Between the windings of a transformer coil lies an earthed copper foil, 0.3 mm thick and 240 mm high, whose ends overlap by 30 mm at the middle of the coil's rear face; if they touched, the 3.9 V induced in each turn would drive a heavy current round the foil. Design the piece that keeps them apart, for 1,200 coils a year. The rear face is flat for 68 mm between its rounded corners, the coil is 260 mm high over its end margins, more insulation is wound tightly over the foil, the whole is varnished and baked, the insulation must stand 220 °C, and the piece may add 1 mm at most to the coil's depth.

The piece has to stop metal touching metal under winding pressure, at up to 220 °C, for the life of the coil. Aramid paper stands that heat and takes up the varnish that fixes it.

It is a plain rectangle, 68 x 260 and 0.5 thick. The width is that of the flat rear face, so the paper needn't bend round a corner, and it reaches 19 past the lap on each side. If the foil shifts sideways during winding, its ends are still covered. The height is the coil's own, which puts 10 of paper beyond the foil's edges at top and bottom, where the two ends could otherwise meet round the edge.

At 3.9 V the paper's electric strength decides nothing, and 0.5 uses half of the depth allowed. The corners have a radius of 1. A steel-rule die cuts the outline in one stroke and costs little enough for 1,200 a year.

CAD program (FreeCAD, mm):

```python
"""Shield separator. Aramid strip in the shield's lap. Origin: the middle of its inner face."""

import FreeCAD as App
import Part
from FreeCAD import Vector

BUILD = 35
STRIP_W = 150
WINDING_H, MARGIN = 240, 10
COIL_H = WINDING_H + 2 * MARGIN
LEG_PLAY, MANDREL_R = 2, 3
WEDGE_T = 5
BARRIER_T, WRAP_T, SHIELD_T = 1.5, 1, 0.3
SEPARATOR_T, SEPARATOR_R = 0.5, 1  # aramid between the shield's lapped ends, which must not make a shorted turn
SECONDARY_BUILD = 18
DUCT = 10


def grown(outline, by):
    """An outline (half width, half depth, corner radius) with a layer wound on it."""
    return tuple(round(size + by, 2) for size in outline)


def corner(outline):
    """The centre of an outline's corner, where its flats end."""
    x, y, r = outline
    return Vector(x - r, y - r, 0)


BARRIER_IN = (BUILD + LEG_PLAY, STRIP_W / 2 + WEDGE_T, MANDREL_R)
BARRIER_OUT = grown(BARRIER_IN, BARRIER_T)
SECONDARY_IN = (BARRIER_OUT[0], BARRIER_OUT[1] + DUCT, BARRIER_OUT[2])
SECONDARY_OUT = grown(SECONDARY_IN, SECONDARY_BUILD)
WRAP_IN = grown(SECONDARY_OUT, DUCT)
SHIELD_IN = grown(WRAP_IN, WRAP_T)
SHIELD_OUT = grown(SHIELD_IN, SHIELD_T)
SEPARATOR_W = 2 * corner(SHIELD_OUT).x

separator = Part.makeBox(SEPARATOR_W, COIL_H, SEPARATOR_T, Vector(-SEPARATOR_W / 2, -COIL_H / 2, 0))
upright = [e for e in separator.Edges if e.BoundBox.ZLength > SEPARATOR_T / 2]
separator = separator.makeFillet(SEPARATOR_R, upright)

result = separator
Part.show(result)
```
